Wanted: the bar that joins the ratchet head of a brake tool to its grip, 20,000 a year. All positions are from the ratchet's axis.

- Two cheek plates, 19 mm wide and ending at 86 mm, lie on its faces. Rivets of 4.5 mm pass through at 61.5 and 79 mm.
- The bar sets the distance between the cheeks. A pivot with a 4.5 mm shoulder does the same at 25.5 mm.
- A pawl rocks in front of it. The pawl's nose reaches 36.7 mm on the centre line, and its tabs reach 37.5 mm at 8 mm to each side.
- A plunger 4.35 mm across pushes on that nose along the centre line. Behind it, from 46 mm, sits a spring 4 mm across that needs 6 mm of length.
- Soft plastic is moulded round the hand's end and must not slide off.
- The tool's length allows 243 mm.
- Load: 150 N at 170 mm, in the plane of the cheeks or across it.

The pivot's shoulder fixes the thickness at 4.5 mm, and the cheeks suggest the 19 mm width. The pull across the flat side is the hard case. Where the cheeks end, 150 x 84 / (19 x 4.5² / 6) = 197 MPa, so S355 will do.

The bar runs from 37 to 209.5 mm, which puts nearly all of a hand centred at 170 mm on it. Its front corners have R6, because a square corner would foul the pawl's tabs.

An open slot, 4.5 mm wide and ending at 52 mm, guides the plunger and seats the spring. The cheeks close it at both faces, so no deep hole has to be drilled. The slot is as wide as the strip is thick, which the punch can stand.

Besides the two rivet holes there is a third at 168 mm. Plastic flows through it to both faces and locks the grip.

Blanking, tumbling and nickel plating come before moulding.

The model, in FreeCAD:

```python
"""Handle bar."""

import FreeCAD as App
import Part
from FreeCAD import Vector

BAR_W, BAR_T, BAR_START, BAR_END, BAR_NOSE_R, BAR_END_R = 19, 4.5, 37, 209.5, 6, 3
RIVETS_AT = (61.5, 79)
RIVET_HOLE = 4.7
ANCHOR_AT = 168  # the grip's melt passes through a hole in the bar and fills both sides alike
SLOT_W, SLOT_END, SLOT_R = 4.5, 52, 0.3


def upright_edges(shape, x, y):
    """The edges along Z at x, on both sides at y and -y."""
    return [
        e
        for e in shape.Edges
        if abs(e.CenterOfMass.x - x) < 1e-4 and abs(abs(e.CenterOfMass.y) - y) < 1e-4
        and abs(e.CenterOfMass.z) < 1e-4
    ]


bar = Part.makeBox(BAR_END - BAR_START, BAR_W, BAR_T, Vector(BAR_START, -BAR_W / 2, -BAR_T / 2))
bar = bar.makeFillet(BAR_NOSE_R, upright_edges(bar, BAR_START, BAR_W / 2))
bar = bar.makeFillet(BAR_END_R, upright_edges(bar, BAR_END, BAR_W / 2))

slot = Part.makeBox(SLOT_END, SLOT_W, 2 * BAR_T, Vector(0, -SLOT_W / 2, -BAR_T))
bar = bar.cut(slot)
bar = bar.makeFillet(
    SLOT_R,
    upright_edges(bar, BAR_START, SLOT_W / 2) + upright_edges(bar, SLOT_END, SLOT_W / 2),
)

for x in (*RIVETS_AT, ANCHOR_AT):
    bar = bar.cut(Part.makeCylinder(RIVET_HOLE / 2, 2 * BAR_T, Vector(x, 0, -BAR_T)))

result = bar
Part.show(result)
```
